- Ties the front console of a desktop machine to the inner face of a base side, at a right angle. There is one at each end of the console.
- Datum: the inner corner where console and side meet, at mid-height of the joint.
- Side: M5 threads 19 mm behind the corner, 8 mm above and below the datum.
- Console: M5 threads in two lips, 19 mm in from the side, 36 mm above and below. The lips also butt against the side's front end.
- Room: 49 mm upward to the deck's ledge, 52 mm downward to the floor.
- Load: someone leans on the console's front edge, 67 mm ahead, with 200 N. One bracket may take it all.
- Quantity: 1,200 a year.

Leaning tips the console with 200 x 67 = 13.4 N m. Across screws 72 mm apart, that pulls 186 N at the upper one.

Stock angle in 6063-T6, 30 x 30 x 4 mm, already has the shape, so it needs only sawing and drilling. The pull acts 15 mm out from the other leg. If some 30 mm of the leg's length shares it, the bending stress is about 35 MPa, well within the alloy.

The length is 94 mm, which leaves 11 mm beyond the outer holes and fits between floor and ledge. The side's screws sit near the middle and the console's near the ends, 28 mm apart in height, so a key on one doesn't meet the head of another. The side's screws stand only 16 mm apart and 86 mm behind the load, so each takes 200 x 86 / 16 = 1,075 N sideways if the bracket holds the console alone. If friction then gives way, the 0.25 mm of play round each screw in the 5.5 mm holes lets the front edge drop by 0.5 x 86 / 16 = 2.7 mm. The console's lower lip stops it well before that where it bears on the side's front end, so push the console home before tightening the side's screws.

The part in CadQuery (millimetres):

```python
"""Corner bracket."""

import cadquery as cq

BOTH = (-1, 1)
CLEARANCE = {3: 3.4, 4: 4.5, 5: 5.5, 6: 6.6}
ANGLE_LEG = 30
ANGLE_T = 4
ANGLE_L = 94
ANGLE_SIDE_SCREWS = [(19, s * 8) for s in BOTH]
ANGLE_FRONT_SCREWS = [(19, s * 36) for s in BOTH]


bracket = (
    cq.Workplane("XY")
    .polyline([
        (0, 0),
        (ANGLE_LEG, 0),
        (ANGLE_LEG, ANGLE_T),
        (ANGLE_T, ANGLE_T),
        (ANGLE_T, ANGLE_LEG),
        (0, ANGLE_LEG),
    ])
    .close()
    .extrude(ANGLE_L / 2, both=True)
)
side_holes = cq.Workplane("YZ").pushPoints(ANGLE_SIDE_SCREWS).circle(CLEARANCE[5] / 2).extrude(ANGLE_T)
front_holes = cq.Workplane("XZ").pushPoints(ANGLE_FRONT_SCREWS).circle(CLEARANCE[5] / 2).extrude(-ANGLE_T)

result = bracket.cut(side_holes).cut(front_holes)
```
